Clamped between two plates at its root, this racing quadcopter arm carries a motor. Datum in mm: root centre on the lower plate's top; x toward the motor.
- Lower plate: seat 0.8 deep, 15.2 wide; tapered cross key, 2 wide, at x 2.85.
- Upper plate: edge of radius 25 about x -19.9, y -0.6. Its underside is an arc of radius 177, running 65° anticlockwise from x, crown 25.8 high and 54 before the root.
- M2.5 screws on radius 3.9 at 90°, 180°, 270°: up to z 6, and down to z 9.6, 11.3, 11.8.
- Motor at x 75: 12 N up; four M3 x 10 screws on a 16 mm circle, with 9 x 0.8 washers, into a base 4 deep. Its ring, 27.6 across, turns.
- Three 1.7 mm leads leave the root at 225°.
- Falls of 2 m on grass; storage at 60 °C; 200 a year.

Thrust bends the arm upward, so it is deep where the moment is large: about 18 mm beside the plates, falling to 9.7 mm at a waist 45 mm out. There two walls of 2.4 mm carry 12 x 30 = 360 N mm at 5 MPa. It is PETG for the van's heat, printed on its flat underside so that bending runs along the beads. Pockets between the walls save mass and hold the leads.

The motor stands on a 5.6 mm floor. With the washer, its screws enter the base by 3.6 mm of the 4 available. A cup wall, 1 mm clear of the turning ring and thickened round the outer half, takes knocks.

The root has a groove for the key and blind 2.1 mm pilots, drilled to size, in which the screws form threads. The leads pass one above another through a slot 2.2 x 5.8, midway between two of the screws, with 0.6 mm of plastic to their pilots.

CAD program (build123d, mm):

```python
"""Arm A."""

import functools
import math
from build123d import *

PLATE_L, PLATE_W, PLATE_T = 140, 50, 4
LEAD_IN = 0.3
KEY_TAPER = 20
PAD_T = 3
TAPE_T = 1
DECK = TAPE_T + PAD_T + PLATE_T  # top of the lower plate
ARCH_R, CROWN = 177, 25.8  # underside of the upper plate: its radius, and its height over the deck
ROOT_X, ROOT_Y, SWEEP, ARM_L = 17.8, 54, 25, 75
ROOT_R, MID_AT, MID_HALF = 7.5, 33, 9.5
ARM_SEAT, KEY_X, KEY_W = 0.8, 2.85, 2  # the root lies in a seat of the lower plate, on a cross key
CUP_R, CUP_BORE_R, CUP_FLARE, CUP_FLOOR = 16.7, 14.8, 14, 4.8
BEAD_R, BEAD_LOW, BEAD_MID, BEAD_TOP, BEAD_ARC = 18.6, 7, 10, 15.8, 216
INNER_POCKET = (4.7, 4, 26.3, 4.7)  # start and its radius, end and its radius
WEB_END, WEB_HALF, WINDOW_END = 30.8, 6.2, 50
ARM_TOP = [(-15, 19.9, 0.24), (-5, 18.6, 0.27), (5, 17.1, 0.3), (15, 15, 0.22), (25, 12.7, 0.1), (35, 10.4, 0.03), (45, 8.9, 0), (55, 9.4, 0), (65, 11.8, 0), (75, 14, 0), (85, 15.1, 0), (95, 15.5, 0)]  # x, height, fall across
SCREW_R, SCREW_TURNS = 3.9, (90, 180, 270)
ARM_SCREW_L = 10
ARM_PILOT = 2.1
HEAD_SINK = 0.8
WEB_SLOT_W, WEB_SLOT_H = 6.6, 3.6
TIP_ROOM = 0.6
TUNNEL_W, TUNNEL_H, TUNNEL_Z, TUNNEL_TURN = 2.2, 5.8, 8.8, 45  # the leads pass one above the other, midway between the root's screws
MOTOR_PCD, MOTOR_CLEAR, MOTOR_RELIEF = 16, 3.4, 7  # the standard 16 x 16 motor face, M3
LEAD_Z = 2.2
LOW = (Align.CENTER, Align.CENTER, Align.MIN)


def polar(r, angle):
    return r * math.cos(math.radians(angle)), r * math.sin(math.radians(angle))


def arch(y, over=0):
    """Height over the deck of the upper plate's underside, or of a face that lies `over` above it."""
    return CROWN - ARCH_R + math.sqrt((ARCH_R + over) ** 2 - y * y)


def arm_place(sx, sy):
    heading = math.degrees(math.atan2(sy * polar(1, SWEEP)[1], sx * polar(1, SWEEP)[0]))
    return Pos(sx * ROOT_X, sy * ROOT_Y, DECK) * Rot(0, 0, heading)


def point(place, x, y, z):
    return (place * Pos(x, y, z)).position


ROOT_HOLES = [polar(SCREW_R, turn) for turn in SCREW_TURNS]
MOTOR_HOLES = [polar(MOTOR_PCD / 2, 45 + 90 * k) for k in range(4)]
END_Y = (PLATE_L - PLATE_W) / 2
TUNNEL_AT = polar(SCREW_R, TUNNEL_TURN)[0]  # the tunnel bends round the inner screw, from here on
TUNNEL_R = SCREW_R + TUNNEL_AT
LOWER_PILOT_DEEP = ARM_SCREW_L - PLATE_T + ARM_SEAT + TIP_ROOM  # from the arm's underside
UPPER_PILOTS = [(x, y, arch(point(arm_place(1, 1), x, y, 0).Y, PLATE_T) - HEAD_SINK - ARM_SCREW_L - TIP_ROOM) for x, y in ROOT_HOLES]  # their floors


def under_arch(over=0):
    """All that lies under the arch, with the deck at z = 0."""
    with BuildPart(mode=Mode.PRIVATE) as room:
        with BuildSketch(Plane.YZ):
            with BuildLine():
                ThreePointArc((-80, arch(80, over)), (0, arch(0, over)), (80, arch(80, over)))
                Polyline((80, arch(80, over)), (80, -1), (-80, -1), (-80, arch(80, over)))
            make_face()
        extrude(amount=40, both=True)
    return room.part


def key(width, height, length):
    """A locating key that runs along y, centred, and narrows upward from z = 0, so that it finds its place and seats without play."""
    with BuildPart(mode=Mode.PRIVATE) as wedge:
        with BuildSketch(Plane.XZ):
            Trapezoid(width, height, 90 - KEY_TAPER, align=(Align.CENTER, Align.MIN))
        extrude(amount=length / 2, both=True)
    return wedge.part


def pilot(d, depth):
    """A hole upward from z = 0, with its lead-in."""
    return turned((0, 0), (d / 2 + LEAD_IN, 0), (d / 2, LEAD_IN), (d / 2, depth), (0, depth))


def arm_outline(root, mid_half, cup_r):
    """From a straight line at root = (x, half width), or a round end if x is 0, by hollow flanks, round the motor."""
    x, y = polar(cup_r, 90 + CUP_FLARE)
    with BuildSketch(mode=Mode.PRIVATE) as outline:
        with BuildLine():
            for s in (1, -1):
                ThreePointArc((root[0], s * root[1]), (mid_half[0], s * mid_half[1]), (ARM_L + x, s * y))
            ThreePointArc((ARM_L + x, y), (ARM_L + cup_r, 0), (ARM_L + x, -y))
            if root[0]:
                Line((root[0], root[1]), (root[0], -root[1]))
            else:
                ThreePointArc((0, root[1]), (-root[1], 0), (0, -root[1]))
        make_face()
        if root[0]:
            fillet(outline.vertices().group_by(Axis.X)[0], 4)
    return outline.sketch


@functools.cache
def make_arm_a():
    """Front right and rear left."""
    to_arm = (Pos(0, 0, -DECK) * arm_place(1, 1)).inverse()
    foot = CUP_R - 0.8
    with BuildPart(mode=Mode.PRIVATE) as bead:  # round the outer half of the cup, with domed ends
        with BuildSketch(Plane.XZ.rotated((0, 0, -BEAD_ARC / 2))) as section:
            with BuildLine():
                Line((foot, BEAD_LOW - 1), (BEAD_R - 0.7, BEAD_MID - 1.4))
                Bezier((BEAD_R - 0.7, BEAD_MID - 1.4), (BEAD_R + 0.6, BEAD_MID + 0.3), (BEAD_R, BEAD_MID + 3.5), (foot, BEAD_TOP))
                Line((foot, BEAD_TOP), (foot, BEAD_LOW - 1))
            make_face()
        revolve(axis=Axis.Z, revolution_arc=BEAD_ARC)
        end = revolve(section.sketch, Axis((*polar(foot, -BEAD_ARC / 2), 0), (0, 0, -1)), 100)
        mirror(end, Plane.XZ)
    with BuildPart(mode=Mode.PRIVATE) as saddle:  # the top falls to a waist and rises again round the motor
        for x, height, fall in ARM_TOP:
            with BuildSketch(Plane.YZ.offset(x)):
                Polygon((-20, -2), (20, -2), (20, height - 20 * fall), (-20, height + 20 * fall), align=None)
        loft()
    with BuildPart(mode=Mode.PRIVATE) as seat:  # the upper plate's bed on the root
        with Locations((0, END_Y)):
            Cylinder(PLATE_W / 2 + 0.3, CROWN + 5, align=LOW)
        add(under_arch(), mode=Mode.SUBTRACT)
    pocket = arm_outline((WEB_END, WEB_HALF), (ARM_L - 25, 9.7), CUP_BORE_R)
    underside = Plane.XY.offset(-ARM_SEAT)
    with BuildPart() as arm:
        extrude(underside * arm_outline((0, ROOT_R), (MID_AT, MID_HALF), CUP_R), amount=CROWN)
        chamfer(arm.edges().group_by(Axis.Z)[0], 0.4)
        add(saddle.part, mode=Mode.INTERSECT)
        x0, r0, x1, r1 = INNER_POCKET
        with BuildSketch(underside):
            with BuildLine():
                ThreePointArc((x0 + r0, r0), (x0, 0), (x0 + r0, -r0))
                Line((x0 + r0, -r0), (x1 - r1, -r1))
                ThreePointArc((x1 - r1, -r1), (x1, 0), (x1 - r1, r1))
                Line((x1 - r1, r1), (x0 + r0, r0))
            make_face()
        extrude(amount=CROWN, mode=Mode.SUBTRACT)
        extrude(pocket.moved(Pos(0, 0, CUP_FLOOR)), amount=CROWN, mode=Mode.SUBTRACT)
        fillet(arm.faces().filter_by(GeomType.BSPLINE).edges(), 0.6)
        with Locations((ARM_L, 0)):
            add(bead.part)
        add(saddle.part.moved(Pos(0, 0, 0.2)), mode=Mode.INTERSECT)  # the bead follows the top
        add(seat.part.moved(to_arm), mode=Mode.SUBTRACT)
        with BuildSketch(underside) as window:
            add(pocket)
            with Locations((WINDOW_END, 0)):
                Rectangle(ARM_L, ARM_L, align=(Align.MAX, Align.CENTER), mode=Mode.INTERSECT)
            fillet(window.vertices().group_by(Axis.X)[-1], 6)
        extrude(amount=ARM_SEAT + CUP_FLOOR, mode=Mode.SUBTRACT)
        with BuildSketch(underside):  # motor face
            with Locations((ARM_L, 0)):
                Circle(MOTOR_RELIEF / 2)
                with Locations(*MOTOR_HOLES):
                    Circle(MOTOR_CLEAR / 2)
        extrude(amount=CROWN, mode=Mode.SUBTRACT)
        with Locations((KEY_X, 0, -ARM_SEAT)):  # groove for the lower plate's key
            add(key(KEY_W, ARM_SEAT + 0.2, 3 * ROOT_R), mode=Mode.SUBTRACT)
        with Locations(*[(x, y, -ARM_SEAT) for x, y in ROOT_HOLES]):  # blind pilots, from below and from above
            add(pilot(ARM_PILOT, LOWER_PILOT_DEEP), mode=Mode.SUBTRACT)
        with Locations(*UPPER_PILOTS):
            Cylinder(ARM_PILOT / 2, CROWN, align=LOW, mode=Mode.SUBTRACT)
        with BuildSketch(Plane.YZ.offset(x1 - 3)):  # the leads pass under the web's bridge
            with Locations((0, CUP_FLOOR + LEAD_Z)):
                SlotOverall(WEB_SLOT_W, WEB_SLOT_H)
        extrude(amount=WEB_END - x1 + 5, mode=Mode.SUBTRACT)
        with BuildLine(Plane.XY.offset(TUNNEL_Z)) as way:
            FilletPolyline((x0 + 2, 0), (0, 0), polar(ROOT_R + 1, 180 + TUNNEL_TURN), radius=TUNNEL_R)
        with BuildSketch(Plane.YZ.offset(x0 + 2)):
            with Locations((0, TUNNEL_Z)):
                SlotOverall(TUNNEL_H, TUNNEL_W, rotation=90)
        sweep(path=way.line, mode=Mode.SUBTRACT)
    return arm.part


def turned(*profile):
    """A solid of revolution about z through (radius, z) corners."""
    with BuildPart(mode=Mode.PRIVATE) as solid:
        with BuildSketch(Plane.XZ):
            with BuildLine():
                Polyline(*profile, close=True)
            make_face()
        revolve(axis=Axis.Z)
    return solid.part


result = make_arm_a()
```
